Please design the carrier for a servo motor's encoder disc. It turns with the shaft, up to 6000 rpm and about 100 °C.

Datum: the end face of the shaft's tail, z rearward. The tail is 8.01 across, with an M3 thread in its end, and is free from z −10.3. The carrier runs through a fixed 13 mm hole that ends at z −4.3. Behind that hole it carries a ring magnet, 18 × 12.1 × 2, from z −3 to −1. The glass code disc, 34 outside, 10 bore and 1 thick, has its front face at z 0.4. A fixed circuit board with an 8 mm hole begins at z 2.8.

The disc is centred under a camera after the carrier is on the shaft, then glued, so it needs room to shift sideways. Glass and carrier will not grow alike. Quantity: 100,000 a year.

Disc and magnet need one true seat on the shaft. I turn the hub from 6061 aluminium bar, shank and bore in one chucking, and cut the disc's seat with the finished shank held in a collet, so the seat runs true to the bore.

The shank is 12 across, which leaves 0.5 mm of air in the fixed hole and takes the magnet's 12.1 bore. Its 8.00 bore presses onto the 8.01 tail over 6 mm. When hot, only about 0.003 of that press is left, so an M3 screw through the 2 mm end floor holds the hub as well.

An 18 mm flange separates magnet and disc. The magnet is glued to its front. At the rear the disc rests on a narrow land, 13 across, and the rest of the flange lies 0.15 lower. The spigot inside the disc is 9.7, which leaves 0.15 all round. Those gaps let the disc be centred, and they hold an elastic glue that takes up the difference in growth.

The model, in build123d:

```python
"""Encoder hub. Z runs rearward from the hub's front end, which lies at z -6.8 in the brief.

TAIL_END, DISC_Z and HUB_Z are measured from the motor's mounting face.
"""

from build123d import *

LEAD_IN = 0.5
M3_HOLE = 3.4
TAIL_D = 8
TAIL_END = 84.8
DISC_BORE = 10
DISC_Z = 85.2
HUB_D, HUB_Z, HUB_FLANGE, HUB_FLOOR, HUB_LAND_D, DISC_GLUE = 12, 78, (18, 1.4), 2, 13, 0.15
HUB_L = TAIL_END + HUB_FLOOR - HUB_Z
HUB_SEAT = DISC_Z - HUB_Z
HUB_FRONT = [(HUB_D - 2 * LEAD_IN, 0), (HUB_D, LEAD_IN), (HUB_D, HUB_SEAT - HUB_FLANGE[1]), (HUB_FLANGE[0], HUB_SEAT - HUB_FLANGE[1]),
             (HUB_FLANGE[0], HUB_SEAT - DISC_GLUE)]
HUB_SPIGOT = DISC_BORE - 2 * DISC_GLUE
HUB_REAR = [(HUB_SPIGOT - 0.6, HUB_L), (HUB_SPIGOT, HUB_L - 0.3), (HUB_SPIGOT, HUB_SEAT), (HUB_LAND_D, HUB_SEAT), (HUB_LAND_D, HUB_SEAT - DISC_GLUE)]
HUB_BORE = [(TAIL_D + 0.6, 0), (TAIL_D, 0.3), (TAIL_D, HUB_L - HUB_FLOOR), (M3_HOLE, HUB_L - HUB_FLOOR)]
points = [*HUB_FRONT, *HUB_REAR[::-1], (M3_HOLE, HUB_L), *HUB_BORE[::-1]]

with BuildPart() as body:
    with BuildSketch(Plane.XZ):
        Polygon(*[(d / 2, z) for d, z in points], align=None)
    revolve(axis=Axis.Z)

result = body.part
```
